Patients relearning to climb stairs step up on to a painted plywood tread. It needs a non-slip surface.

- Tread: 630 x 430 mm, with 20 mm corner radii, painted dark grey.
- Four flush screw heads, 18 mm across, have their centres 25 mm in from both edges at each corner. They should not be felt or seen.
- The surface may add 3 mm to the step's height at most.
- Load: 1,350 N, often on one foot near the edge.
- Feet drag, so no edge may catch a toe or lift.
- It is wiped with disinfectant every day.
- 12 a year.

A dragging foot meets the edge first, so the mat stops 12 mm inside the tread all round: 606 x 406 mm. A toe scraping up the tread's side can't peel it. Its corners have an 8 mm radius, concentric with the tread's 20 mm, which keeps the border even.

That border of paint should show where the step ends, and grip a foot on the edge. The tread's plain paint, dark grey like the mat, does neither. The tread's designer is therefore asked to paint the border yellow over its full 12 mm, with fine anti-slip grit in the paint; under the mat the paint stays smooth, for the glue. The step must not be used before that is done.

The screws' centres lie 13 mm inside the mat's edges, so it covers their 18 mm heads completely and needs no holes where dirt could collect.

Rubber grips well when dry, but a plain face can turn slippery when wet, as it is after each wipe. So the mat is cut from rubber sheet with a grained, slip-resistant face, class R10 or better. At 2 mm thick, grain included, it keeps within the height allowed and leaves only a low edge. It is glued down over its whole area. For 12 a year it is laser cut from sheet, which needs no cutting die.

The model, in FreeCAD:

```python
"""High step mat."""

import FreeCAD as App
import Part
from FreeCAD import Vector

HIGH_STEP = (630, 430)
MAT_INSET = 12
MAT_T = 2  # over the sheet's slip-resistant grain, which isn't drawn

size = HIGH_STEP

mat = Part.makeBox(
    size[0] - 2 * MAT_INSET,
    size[1] - 2 * MAT_INSET,
    MAT_T,
    Vector(MAT_INSET - size[0] / 2, MAT_INSET - size[1] / 2, 0),
)
corners = [e for e in mat.Edges if e.BoundBox.ZLength > MAT_T / 2]

result = mat.makeFillet(8, corners)
Part.show(result)
```
